In our wearable wooden hand, each finger's tip is carried by two crossing links. Please design the front one for the index and ring fingers, 10,000 a year.

It swings on a fixed 2 mm knuckle pin and carries the fingertip on another 2 mm pin, 60.7 mm away. It runs in one 4.1 mm layer. A fixed spacer in the same layer begins 9.5 mm behind the knuckle pin, and the end of the link that pulls the finger stays at least 10 mm above the line between the pins. It swings through about 80 degrees, and the tip turns a further 60 degrees on it. In a pinch it carries about 13 N along the line between its pins.

Mind the tip's heel pin, also 2 mm, which crosses this layer. With the finger open it lies 12.8 mm back from the tip pin along that line, and 4.3 mm below it. As the finger curls, it moves down and away. The joints are dry and worked by hand.

A link with a pin at each end carries only push and pull, so strength isn't the problem here; the heel pin is. I laser cut the link from 4 mm birch plywood and drill both ends 2.2 mm, which gives 0.2 mm of running play.

The ends are round, 4.5 mm in radius at the knuckle and 4 mm at the tip. A straight strap between them would reach about 4 mm below the pin line and run into the heel pin, whose top lies 3.3 mm below. So the underside rises to about 1.8 mm below the line at that place, which clears the pin with the finger open, its closest position.

The top edge arches to about 8 mm above the line. At its deepest the link measures about 10.5 mm, and the pin line stays inside the wood all the way. There, 13 N acting some 3 mm off the middle adds under 1 MPa.

CAD program (build123d, mm):

```python
"""Bowed link, as it lies with the finger open. The origin is the knuckle pin; x runs rearward and y up, so the line to the tip pin slopes."""

from collections import namedtuple
from math import asin, atan2, cos, degrees, dist, hypot, radians, sin, tan
from build123d import *

PLY = 4
FREE = 2.2  # drilled hole that turns on a 2 mm pin
EYE = 4.5  # radius of the knuckle end
INDEX_SPAN = (-57.5, 19.5)
Boss = namedtuple("Boss", "x y r")  # a circle that a contour runs round; a hollow if r is negative


def polar(r, angle, about=(0, 0)):
    return about[0] + r * cos(radians(angle)), about[1] + r * sin(radians(angle))


def bearing(a, b):
    return degrees(atan2(b[1] - a[1], b[0] - a[0]))


def turned(point, angle, about=(0, 0)):
    return polar(dist(about, point), bearing(about, point) + angle, about)


def contour(*nodes):
    """A face of lines and tangent arcs, counter-clockwise through corners (x, y), rounded corners (x, y, radius) and bosses."""
    rings = [n if isinstance(n, Boss) else Boss(n[0], n[1], 0) for n in nodes]
    ways = [bearing(a, b) - degrees(asin((b.r - a.r) / dist(a[:2], b[:2]))) for a, b in zip(rings, rings[1:] + rings[:1])]
    bends = []
    for k, (node, ring) in enumerate(zip(nodes, rings)):
        turn = (ways[k] - ways[k - 1]) % 360
        if not isinstance(node, Boss) and len(node) == 3:
            r = node[2] if turn < 180 else -node[2]
            ring = Boss(*polar(r, ways[k - 1] + 90, polar(-r * tan(radians(turn / 2)), ways[k - 1], node)), r)
        turn -= 360 * (ring.r < 0)
        bends.append([polar(ring.r, ways[k - 1] - 90 + turn * part, ring) for part in (0, 0.5, 1)])
    edges = []
    for bend, following in zip(bends, bends[1:] + bends[:1]):
        if dist(bend[0], bend[2]) > 1e-6:
            edges.append(Edge.make_three_point_arc(*bend))
        edges.append(Edge.make_line(bend[2], following[0]))
    return Face(Wire(edges))


def holes(diameter, *places):
    with Locations(*places):
        Circle(diameter / 2, mode=Mode.SUBTRACT)


span = INDEX_SPAN

length, slope = hypot(*span), bearing((0, 0), span)
along = lambda s, up, *r: (*turned((s, -up), slope), *r)
with BuildPart() as part:
    with BuildSketch():
        add(contour(Boss(*span, 4), along(length - 11, -1.8, 10), Boss(0, 0, EYE), along(9, 3.5, 8), along(0.6 * length, 9.6, 60)))
        holes(FREE, (0, 0), span)
    extrude(amount=PLY)

result = part.part
```
